This base of a walking robot's left foot bears the whole 15.7 N weight in a step and holds the servo that rolls the ankle 30 degrees each way, stalling at 1.9 N m. From a point on the floor under the ankle (x backward, y to the right), the roll axis runs along x at y = -14, 12.5 mm up: the servo's 40.4 x 20 mm case lies flat from x -18 to -54.7 and y -24.1 to 16.3, its ear has its rear face at x -25.5 and holes at y = 20.1, 7.5 and 17.5 mm up, and the ankle's rocker fills x -16 to 14, followed by its 8 mm pin to x = 21 with a 12 mm clip to be reached from below. A cover with 2 mm walls, toe at x -88, rear at -12 and 72 mm wide there, has screw bosses 5.6 mm up at (-66, ±14) and (-19, ±30), and a rib across it at x -23 to -19, 22.8 mm up, which holds the servo's case down against its own torque; 40 a year.

The rocker needs a bearing behind it as well as the servo in front, so the sole is a plate with a heel block. It is printed in ABS on its tread.

- The plate is 2.4 mm thick, just under the case. The sole reaches from x -85 to 32 for a long footprint.
- The heel starts at x = 14.3, 0.3 mm behind the rocker, and stands 27 mm high. The pin enters from the rear and runs in a reamed hole through a 3 mm wall. A niche in front of that wall, open below, gives access to the clip.
- Beside the bearing the heel is hollow from below, with 2.5 mm walls in front and behind, to save plastic.
- A post 9 mm thick along the foot takes the ear's two screws. A fence that ends 6 mm above the floor, with 0.2 mm of play, keeps the case in place at its far side and one end.
- Four bosses meet those of the cover. Their screw heads sit in counterbores, clear of the floor.

The model, in FreeCAD:

```python
"""Left sole."""

import FreeCAD as App
import Part
from FreeCAD import Vector

PLAY = 0.2  # between the servo's case and the post and fence
SERVO_L, SERVO_W = 40.4, 20
SERVO_NOSE = 10.1  # output axis to the nearer end
SERVO_TAIL = SERVO_L - SERVO_NOSE
SERVO_CLOSED_H = 36.7
EAR_Z = -10
EAR_T = 2.5
EAR_TIP = 37.4
EAR_HOLES = [(-34.1, y) for y in (-5, 5)]
COLLAR_H = 1.6
HUB_Z = COLLAR_H + 0.4  # from the top of the servo's case to the rocker
LEVER_T = 3
PIN_JOURNAL_D = 8
PIN_JOURNAL_L = 7
PIN_END_PLAY = 0.3
E_CLIP_D = 12
FOOT_PLAN = [(-88, 21), (-55, 32), (-12, 36)]  # toe, crease and rear edge of the shell
SHELL_WALL = 2
SOLE_T = 2.4
HEEL_END, HEEL_W, HEEL_H = 32, 68, 27
ROLL_Z = 12.5
ROLL_OUTBOARD = 14
ROCKER_FRONT = 16
ROCKER_REAR = 14
ROLL_SERVO_X = -(ROCKER_FRONT + HUB_Z)  # the roll servo lies under the shell
FOOT_SCREWS = [(x, side * y) for x, y in ((-66, 14), (-19, 30)) for side in (-1, 1)]
FOOT_BOSS_H, FOOT_SCREW_SEAT = 5.6, 3
X, Y, Z = Vector(1, 0, 0), Vector(0, 1, 0), Vector(0, 0, 1)


def frame(origin=(0, 0, 0), x=X, z=Z):
    return App.Placement(Vector(*origin), App.Rotation(x, z.cross(x), z, "ZXY"))


def block(x, y, z):
    """A box between the given pairs of coordinates."""
    (x0, x1), (y0, y1), (z0, z1) = sorted(x), sorted(y), sorted(z)
    return Part.makeBox(x1 - x0, y1 - y0, z1 - z0, Vector(x0, y0, z0))


def mirrored(half):
    """A closed outline from its points on the +y side."""
    points = [*((x, -y) for x, y in half), *reversed(half)]
    return Part.makePolygon([Vector(x, y, 0) for x, y in points + points[:1]])


def pilot(d, depth):
    """The pilot hole for a tapping screw, below z = 0."""
    return Part.makeCylinder(round(0.4 * d, 2), depth, Vector(0, 0, 0), -Z)


def foot_plan(inset):
    (toe, toe_y), (mid, mid_y), (rear, rear_y) = FOOT_PLAN
    right, left = [
        (
            Vector(toe + inset, side * (toe_y - 0.6 * inset), 0),
            Vector(mid, side * (mid_y - inset), 0),
            Vector(rear, side * (rear_y - inset), 0),
        )
        for side in (-1, 1)
    ]
    edges = [
        Part.Arc(*right).toShape(),
        Part.LineSegment(right[2], left[2]).toShape(),
        Part.Arc(left[2], left[1], left[0]).toShape(),
        Part.LineSegment(left[0], right[0]).toShape(),
    ]
    return Part.Face(Part.Wire(edges))


def roll_servo_in_foot(side):
    return frame((ROLL_SERVO_X, side * ROLL_OUTBOARD, ROLL_Z), Y * side, X)


def heel_pin_in_foot(side):
    return frame((ROCKER_REAR + PIN_JOURNAL_L, side * ROLL_OUTBOARD, ROLL_Z), Z, X)


rear, rear_y = FOOT_PLAN[-1]
heel = ROCKER_REAR + PIN_END_PLAY
plan = foot_plan(SHELL_WALL + 0.3)

sole = plan.extrude(Z * SOLE_T)
toe = FOOT_PLAN[0][0] + SHELL_WALL + 0.3
toe_corners = [e for e in sole.Edges if e.BoundBox.ZLength > 1 and abs(e.CenterOfMass.x - toe) < 0.01]
sole = sole.makeFillet(2, toe_corners)
sole = sole.cut(block((toe - 5, toe + 0.5), (-rear_y, rear_y), (-1, SOLE_T + 1)))  # clear of the leaning toe

tail = Part.Face(mirrored([(rear + 0.3, rear_y), (HEEL_END, HEEL_W / 2)])).extrude(Z * HEEL_H)
tail_corners = [e for e in tail.Edges if e.BoundBox.ZLength > 1 and abs(e.CenterOfMass.x - HEEL_END) < 0.01]
tail = tail.makeFillet(4, tail_corners)
sole = sole.multiFuse([block((rear, rear + 1), (3 - rear_y, rear_y - 3), (0, SOLE_T)), tail]).removeSplitter()
sole = sole.cut(block((rear, heel), (-HEEL_W, HEEL_W), (SOLE_T + 2, HEEL_H)))
sole = sole.cut(block((rear, heel), (6 - rear_y, rear_y - 6), (SOLE_T, HEEL_H)))

# the heel's top corners are cut off
for side in (-1, 1):
    corner = block((0, HEEL_END), (-6.5, 6.5), (-6.5, 6.5)).rotated(Vector(0, 0, 0), X, 45)
    sole = sole.cut(corner.translated(Vector(0, side * rear_y, HEEL_H + 1)))

# the heel is hollow from below, and has a niche through which the pin's clip is reached
sole = sole.cut(block((heel + 2.5, HEEL_END - 2.5), (10 - ROLL_OUTBOARD, HEEL_W / 2 - 6), (0, HEEL_H - 4)))
niche = E_CLIP_D / 2 + 1
sole = sole.cut(block((heel, ROCKER_REAR + PIN_JOURNAL_L - LEVER_T), (-ROLL_OUTBOARD - niche, niche - ROLL_OUTBOARD), (0, ROLL_Z + niche + 0.1)))

heel_pin = heel_pin_in_foot(-1)
sink_r = PIN_JOURNAL_D / 2 + 0.3
for tool in (
    Part.makeCylinder(PIN_JOURNAL_D / 2, PIN_JOURNAL_L, Vector(0, 0, 0), -Z),
    Part.makeCone(sink_r, 0, sink_r, Vector(0, 0, 0), -Z),
    Part.makeCylinder(PIN_JOURNAL_D / 2 + 0.8, HEEL_END),
):
    sole = sole.cut(tool.transformed(heel_pin.toMatrix()))

# a post for the servo's ear, and a fence round its case
roll_servo = roll_servo_in_foot(-1)
supports = [
    block((-EAR_TIP, -SERVO_TAIL - PLAY), (-SERVO_W / 2, ROLL_Z), (EAR_Z + EAR_T, 1.5)),
    block((-SERVO_TAIL, SERVO_NOSE + 2), (ROLL_Z - 6, ROLL_Z), (-SERVO_CLOSED_H - 2.2, -SERVO_CLOSED_H - PLAY)),
    block((SERVO_NOSE + PLAY, SERVO_NOSE + 2), (ROLL_Z - 6, ROLL_Z), (-SERVO_CLOSED_H - PLAY, -12)),
]
sole = sole.multiFuse([s.transformed(roll_servo.toMatrix()) for s in supports]).removeSplitter()
for x, y in EAR_HOLES:
    ear_hole = roll_servo * frame((x, y, EAR_Z + EAR_T), z=-Z)
    sole = sole.cut(pilot(2.9, 8.2).transformed(ear_hole.toMatrix()))

bosses = []
boss_limit = plan.extrude(Z * (FOOT_BOSS_H - 1))
for x, y in FOOT_SCREWS:
    bosses.append(Part.makeCylinder(3.3, FOOT_BOSS_H, Vector(x, y, 0)))
    bosses.append(Part.makeCylinder(4.3, FOOT_BOSS_H - 1, Vector(x, y, 0)).common(boss_limit))
sole = sole.multiFuse(bosses).removeSplitter()
for x, y in FOOT_SCREWS:
    sole = sole.cut(Part.makeCylinder(2.9, FOOT_SCREW_SEAT, Vector(x, y, 0)))
    sole = sole.cut(Part.makeCylinder(1.6, FOOT_BOSS_H, Vector(x, y, 0)))

result = sole.removeSplitter()
Part.show(result)
```
